Eleven cables pass up through the middle of a robot's turning joint. This part keeps them away from the spinning gears and the grease, and stands still with the base.

z = 0 is the underside of the base's pedestal, which is 24 thick and has a 50 H7 bore. Four M5 threads on a 75 mm circle face downward there, round a groove for an O-ring of 57 bore and 3 cord.

Above, a hollow gear shaft of 54 bore turns round the part at up to 715 rpm. A radial seal for a 50 mm shaft, in the turning upper casting, runs at z = 159 to 167. That casting's 54 mm bore ends at z = 181 at its highest.

The bundle is 34.5 across, twists as the joint turns, and passes through rubber bushes with 2 mm walls, one pressed into each end. The part is fitted from below. 40 a year.

The two diameters are nearly given. Outside, the part has to fit the base's 50 H7 bore and serve as the seal's running surface, so it is 49.96 across over its whole length, which leaves 2 mm to the turning shaft. Inside, a bore of 44 leaves a 3 mm wall and, with the bushes in, 40 mm for a bundle of 34.5.

C45 turns to a smooth track for the seal lip. Hollow bar saves drilling out the long bore, and everything else is turned round the same axis.

The tube ends at z = 182, above the casting's bore, so that grease or dirt lying there doesn't run in among the cables. Below is a flange, 85 across and 6 thick, with four 5.5 mm holes on the 75 circle. It covers the O-ring's groove and closes the grease space from underneath.

Both mouths of the bore are chamfered to lead in the bushes, 1 mm at the lower end and 0.5 mm at the upper.

The upper end also has to open the seal's lip as the tube comes up from below. A seal for a 50 mm shaft needs a slope of 15 to 30° from about 46.5 for that. A plain chamfer of 1 mm at 45° would start at 47.96, about 1.5 mm too wide, and the lip could be cut or turned in. So the outer chamfer is 1.75 mm deep and 5 mm long, a slope of 19° from 46.46. It reaches down to z = 177, which is 10 mm above the seal. The bore's chamfer at that end is only 0.5 mm, which leaves 0.7 mm of end face. The upper bush has a rim 48 across, which overhangs that end and would meet the lip first, so it is pressed in from above once the tube is through the seal.

CAD program (FreeCAD, mm):

```python
"""Cable tube."""

import math
import FreeCAD as App
import Part
from FreeCAD import Vector

TURRET_Z = 170  # underside of the turning upper casting, above the base's underside
LEAD = 0.5  # lead-in chamfer
SEAL_LEAD_DEPTH, SEAL_LEAD_LENGTH = 1.75, 5  # outer chamfer at the top, which opens the seal's lip
SLIP = 0.04  # taken off a pilot's diameter
CLEAR = {3: 3.4, 4: 4.5, 5: 5.5, 6: 6.6, 8: 9, 10: 11, 12: 13.5, 16: 17.5, 20: 22}
BASE_UNDER = 84
TUBE_D, TUBE_BORE = 50, 44
FLANGE_D, FLANGE_T = 85, 6
BOLTS = (4, 75, 5)
TUBE_ABOVE = 4
CHAMBER_PAD = 92


def polar(r, angle):
    return r * math.cos(math.radians(angle)), r * math.sin(math.radians(angle))


def ring(count, circle):
    return [polar(circle / 2, 180 / count + 360 * k / count) for k in range(count)]


def chamfered(points):
    """An outline of (r, z); a third number chamfers that corner."""
    out = []
    for before, here, after in zip([points[-1], *points], points, [*points[1:], points[0]]):
        if len(here) == 2:
            out.append(here)
            continue
        for other in (before, after):
            k = here[2] / math.dist(here[:2], other[:2])
            out.append((here[0] + (other[0] - here[0]) * k, here[1] + (other[1] - here[1]) * k))
    return out


def profile(points):
    corners = [Vector(r, 0, z) for r, z in points]
    return Part.Face(Part.makePolygon([*corners, corners[0]]))


TUBE_R, TUBE_TOP = (TUBE_D - SLIP) / 2, TURRET_Z - BASE_UNDER + CHAMBER_PAD + TUBE_ABOVE
CABLE_TUBE_OUTLINE = [
    (TUBE_BORE / 2, -FLANGE_T, 1),
    (FLANGE_D / 2, -FLANGE_T, LEAD),
    (FLANGE_D / 2, 0),
    (TUBE_R, 0),
    (TUBE_R, TUBE_TOP - SEAL_LEAD_LENGTH),
    (TUBE_R - SEAL_LEAD_DEPTH, TUBE_TOP),
    (TUBE_BORE / 2, TUBE_TOP, LEAD),
]

part = profile(chamfered(CABLE_TUBE_OUTLINE)).revolve(Vector(0, 0, 0), Vector(0, 0, 1), 360)

count, circle, screw = BOLTS
screws = [Part.makeCylinder(CLEAR[screw] / 2, FLANGE_T, Vector(x, y, -FLANGE_T)) for x, y in ring(count, circle)]

result = part.cut(screws)
Part.show(result)
```
